The enclosure's two corners on the hose side are the ones that rock and loose hoses can rub. I want their upright weld seams covered.

Each seam joins a side wall to an end wall, both 12 mm S355. The side wall's end stands 4 mm back from the end wall's outer face, and the seam lies in that step. The cover goes on the end wall's outer face, starting at the corner. Walls are 408 mm high between the floor plate and the lid flange, and both of those have weld seams of their own that must stay open to inspection. The nearest cable gland sits 60 mm from the corner and is 22 mm across its nut's corners, so 49 mm is free.

The cover carries no pressure. It has to survive scraping and be cheap to replace. Two a year.

A flat strip is all this needs. I cut it by laser from 4 mm S355, the steel of the walls, so it welds on without a second procedure and wears like them.

It is 38 mm wide. Starting flush with the corner, it covers the 12 mm edge of the side wall and the seam, and lies 26 mm on the end wall, where it is welded. That leaves 11 mm to the gland's nut.

The length is 396 mm on a 408 mm wall. The 6 mm left at each end keeps the strip off the seams at floor and flange, so they can be seen and repaired. When it is worn through, it is ground off and another is welded on. The enclosure is explosion-proof and stands beside lead-acid batteries, which give off hydrogen, so this is done outside the mine and with the batteries taken out. The float switches' lead, which runs down close in front of the strip, is first freed and tied aside, and the oil hoses near the corner are covered with a welding blanket, as sparks could set them alight. The grinder must not thin the wall underneath.

CAD program (CadQuery, mm):

```python
"""Corner strip, drawn where it stands on the end wall: x runs along the wall from the corner at x = -310, y runs up from the floor plate's top at y = 432."""

import cadquery as cq

CASE_Y = (-310, 170)
CASE_Z = (420, 840)
CASE_T = 12
CORNER_STRIP = (38, 4)

WALL_Z = (CASE_Z[0] + CASE_T, CASE_Z[1])

result = (
    cq.Workplane("XY", origin=(CASE_Y[0], WALL_Z[0] + 6, 0))
    .rect(CORNER_STRIP[0], WALL_Z[1] - WALL_Z[0] - 12, centered=False)
    .extrude(CORNER_STRIP[1])
)
```
